Two toothed belts in a robot's wrist each join two parallel shafts at 1:1. All four pulleys are to be alike.

Datum: the outer face of the shaft's bearing. The hub may bear on its inner ring only, which is 21.4 mm across.

- Belt: AT5, 20 mm wide, cut to length for 46 teeth on each pulley.
- Shaft: 15 mm, ending at 27 mm, with a 5 mm key standing 2 mm proud, 14 mm long and centred at 12 mm. A 27 mm washer is screwed to its end.
- Screw heads round the bearing stand up 2.75 mm, at radii from 34 to 44 mm. On one shaft, whose pulley has no rims, they stand up 3 mm, at radii from 31 to 47 mm.
- On two pulleys, loose rims 1.5 mm thick with a 23 mm bore guide the belt. The inner one is fixed for good. The outer must come off for a new belt, held only by the washer.
- 22.5 N·m peak, reversing, at up to 3,000 rpm.
- 6,000 a year.

The key sets the material. At peak it pushes with 22.5 / 0.0075 = 3,000 N on about 9 × 2 mm of keyway, or 167 MPa, reversing. That is too near the yield of ordinary aluminium bar, so I use 7075-T6.

The 46-tooth form comes as bar, 72 mm across. I saw it, turn it and broach the keyway. The toothed part is 21 mm wide for the 20 mm belt.

The teeth begin 5 mm from the bearing, so the inner rim, at 3.5 to 5 mm, clears the screw heads. That rim is pressed on the 23 mm hub, which is knurled. A 1 mm chamfer keeps the hub's end, 21 mm across, on the bearing's inner ring. Outside, the nose is only 22.7 mm, so the other rim slips on and off. The nose ends 0.3 mm below that rim's face, so the washer clamps the rim. Where there is no rim, it clamps the nose, which stands 0.2 mm beyond the shaft.

The model, in FreeCAD:

```python
"""Wrist pulley. The bearing's outer face lies at z = 128, and z leads toward the shaft's end. The hub's knurl, 0.3 over its 23 mm, is not drawn."""

import math
import FreeCAD as App
import Part
from FreeCAD import Vector

TIGHT = 0.02
LEAD = 0.5
KEY_W = 5
KEY_WAY = 2.3
B6202_BORE = 15
PULLEY_TEETH = 46
PULLEY_D = 72
BELT_GAP = (2.7, 1.1, 25)
RIM_T = 1.5
SLEEVE_TOP = 128
WRIST_BELT = 133
WRIST_PULLEY_W = 21
WRIST_HUB_D = 23
PULLEY_TOP = WRIST_BELT + WRIST_PULLEY_W + RIM_T


def turned(profile):
    """Revolves (radius, height) corners about z."""
    points = [Vector(r, 0, z) for r, z in profile]
    face = Part.Face(Part.makePolygon(points + points[:1]))
    return face.revolve(Vector(0, 0, 0), Vector(0, 0, 1), 360)


def keyway(bore, z0, z1, w=KEY_W, depth=KEY_WAY):
    return Part.makeBox(bore / 2 + depth, w, z1 - z0, Vector(0, -w / 2, z0))


def belt_gap():
    """The corners of one tooth gap, on +x."""
    width, depth, flank = BELT_GAP
    floor, mouth = PULLEY_D / 2 - depth, width / 2 + depth * math.tan(math.radians(flank))
    rim = math.sqrt((PULLEY_D / 2) ** 2 - mouth ** 2)
    return [(rim, -mouth), (floor, -width / 2), (floor, width / 2), (rim, mouth)]


def belt_gaps(z0, z1):
    corners = [(PULLEY_D / 2 + 1, 0)] + belt_gap()[::-1]
    points = [Vector(x, y, z0) for x, y in corners]
    gap = Part.Face(Part.makePolygon(points + points[:1])).extrude(Vector(0, 0, z1 - z0))
    return [gap.rotated(Vector(0, 0, 0), Vector(0, 0, 1), (k + 0.5) * 360 / PULLEY_TEETH)
            for k in range(PULLEY_TEETH)]


WRIST_HUB_R, WRIST_TEETH_TO = WRIST_HUB_D / 2 + TIGHT, WRIST_BELT + WRIST_PULLEY_W
WRIST_PULLEY_BLANK = [
    (B6202_BORE / 2, SLEEVE_TOP + LEAD), (B6202_BORE / 2 + LEAD, SLEEVE_TOP),
    (WRIST_HUB_R - 1, SLEEVE_TOP), (WRIST_HUB_R, SLEEVE_TOP + 1),
    (WRIST_HUB_R, WRIST_BELT), (PULLEY_D / 2, WRIST_BELT),
    (PULLEY_D / 2, WRIST_TEETH_TO - LEAD), (PULLEY_D / 2 - LEAD, WRIST_TEETH_TO),
    (WRIST_HUB_D / 2 - 0.15, WRIST_TEETH_TO),
    (WRIST_HUB_D / 2 - 0.15, PULLEY_TOP - 0.3 - 0.3), (WRIST_HUB_D / 2 - 0.15 - 0.3, PULLEY_TOP - 0.3),
    (B6202_BORE / 2, PULLEY_TOP - 0.3),
]


def make_wrist_pulley():
    pulley = turned(WRIST_PULLEY_BLANK)
    pulley = pulley.cut(keyway(B6202_BORE, SLEEVE_TOP, PULLEY_TOP))
    pulley = pulley.cut(belt_gaps(WRIST_BELT, WRIST_TEETH_TO))
    return pulley.removeSplitter()


result = make_wrist_pulley()
Part.show(result)
```
